- Turning shell of a track drive. It takes torque from the last gear carrier to the sprocket and runs on four bearings.
- Datum: the first bearing's face on the track frame's side, z outboard.
- Bearings: 37 mm outside, z = 0 to 16; a 0.2 mm shim follows, 36.6 mm outside and 34.8 mm inside.
- Fixed hub and nut inside: up to 34 mm across, ending at z = 19.
- Carrier: steel plate, z = 19 to 23.2, with three lobes of 3.28 mm radius round points at 7.8 mm from the axis, joined by flats; first lobe at −45°.
- Sprocket: 39 mm bore, lying from z = 2 outward; a 49.2 mm recess reaches back round z = −2 to 2. In it two dogs, 3.92 mm wide and 1.7 mm high, stand at 90° and 270°, with round ends 20.04 mm from the axis. Twelve M1.6 screws on 44 mm, from 15°, clamp the shell between sprocket and split ring.
- Split ring: 48.8 mm outside and 35.2 mm inside, z = −2 to 0; it keeps the bearings in.
- Grease must be able to reach the gears through the outer end.
- 7.8 N m peak, 600 N radial; limit z = 28.5; low mass; 1,000 a year.

Most of this shell is there to enclose, so 6061-T6 saves two thirds of steel's weight. It is turned from bar, milled and anodised.

The bearing bore is 36.98 mm, a light press, and ends in a shoulder at 16.2 mm for the shim. With 38.96 mm outside to suit the sprocket, the wall over the bearings is 1 mm. The sprocket's ring stiffens it at the flange.

The end wall is 5 mm thick. A lobed pocket, 3.7 mm deep, takes the carrier with 0.02 mm of play a side, spreads the torque over three long flats and leaves 1.3 mm of floor. The carrier stands 0.5 mm out of it, so the gears can't reach the aluminium.

The 49 mm flange is 2 mm thick, with two 4 mm notches for the dogs and twelve clearance holes. Two counterbored M2 holes in the end wall are the grease ports. Twelve shallow notches mark the outer rim.

The part in build123d (millimetres):

```python
"""Drum."""

import math
from build123d import *

RECESS_DEPTH = 4
BOLT_CIRCLE = 44
BOLT_ANGLES = [15 + 30 * k for k in range(12)]
DOG_ANGLES = (90, 270)
DOG_W = 4
DOG_FILLET = 1.5
M1_6_CLEAR = 1.8
M2 = 2
LEAD_IN = 0.3
PILOT_PLAY = 0.04
BEARINGS = 4
BEARING_OD = 37
BEARING_W = 4
OUTER_LAND_D = 35.2
DRUM_FIT = 0.02
BEARING_SPAN = BEARINGS * BEARING_W
SHIM_T = 0.2
DRUM_SEAT = BEARING_SPAN + SHIM_T
RING_T = 2
DRUM_D, DRUM_L, DRUM_CHAMFER = 39, 24.5, 1.5
FLANGE_D, FLANGE_T = 49, RECESS_DEPTH - RING_T
DRUM_DEPTH, POCKET_FLOOR = 19.5, 23.2
NOTCH_CIRCLE, NOTCH_W, NOTCH_DEPTH = 36, 3.2, 1.5
PORT_R, PORT_ANGLES, PORT_D, PORT_DEPTH = 13.6, (0, -90), 4.6, 2
ORBIT_R, PLANETS = 7.8, 3  # the carrier's lobes: distance from the axis, and count
LOBE_R = 3.3
LOBE_ANGLE = -45


def polar(r, angle):
    return (r * math.cos(math.radians(angle)), r * math.sin(math.radians(angle)))


def on_circle(d, angles, z=0):
    return [(*polar(d / 2, a), z) for a in angles]


def half_section(*corners):
    """A turned piece's half section through (diameter, z) corners."""
    with BuildSketch(Plane.XZ) as section:
        Polygon(*[(d / 2, z) for d, z in corners], align=None)
    return section.sketch


def lobed(radius):
    """The outline of the carrier's pocket: three lobes joined by flats."""
    with BuildSketch() as outline:
        RegularPolygon(ORBIT_R + 2 * radius, PLANETS)
        fillet(outline.vertices(), radius)
    return outline.sketch


def dogged(d, width):
    """The outline of the drum's flange: a round with a notch for each dog."""
    with BuildSketch() as outline:
        Circle(d / 2)
        with Locations([Rot(0, 0, a) * Pos((BOLT_CIRCLE + DOG_W) / 2, 0) for a in DOG_ANGLES]):
            SlotCenterToCenter(DOG_W, width, mode=Mode.SUBTRACT)
        fillet([v for v in outline.vertices() if abs(v.X) < width and math.hypot(v.X, v.Y) > d / 2 - 0.01], DOG_FILLET)
    return outline.sketch


d, seat = DRUM_D - PILOT_PLAY, BEARING_OD - DRUM_FIT
with BuildPart() as drum:
    revolve(half_section(
        (0, DRUM_DEPTH), (OUTER_LAND_D, DRUM_DEPTH), (OUTER_LAND_D, DRUM_SEAT), (seat, DRUM_SEAT), (seat, LEAD_IN), (seat + 2 * LEAD_IN, 0),
        (FLANGE_D, 0), (FLANGE_D, FLANGE_T - LEAD_IN), (FLANGE_D - 2 * LEAD_IN, FLANGE_T), (d, FLANGE_T),
        (d, DRUM_L - DRUM_CHAMFER), (d - 2 * DRUM_CHAMFER, DRUM_L), (0, DRUM_L)), Axis.Z)
    extrude(dogged(FLANGE_D, DOG_W), amount=DRUM_L, mode=Mode.INTERSECT)
    with BuildSketch(Plane.XY.offset(DRUM_L)):
        with PolarLocations(NOTCH_CIRCLE / 2 + NOTCH_W / 2, len(BOLT_ANGLES), BOLT_ANGLES[0]):
            SlotCenterToCenter(NOTCH_W, NOTCH_W)
    extrude(amount=-NOTCH_DEPTH, mode=Mode.SUBTRACT)
    # The lobed pocket takes the torque from the output carrier
    extrude(Pos(0, 0, DRUM_DEPTH) * Rot(0, 0, LOBE_ANGLE) * lobed(LOBE_R), amount=POCKET_FLOOR - DRUM_DEPTH, mode=Mode.SUBTRACT)
    chamfer(drum.edges(Select.LAST).group_by(Axis.Z)[0], LEAD_IN)
    with Locations(on_circle(2 * PORT_R, PORT_ANGLES, DRUM_L)):
        CounterBoreHole(M2 / 2, PORT_D / 2, PORT_DEPTH, DRUM_L - DRUM_DEPTH)
    with Locations(on_circle(BOLT_CIRCLE, BOLT_ANGLES, FLANGE_T)):
        Hole(M1_6_CLEAR / 2, FLANGE_T)

result = drum.part
```
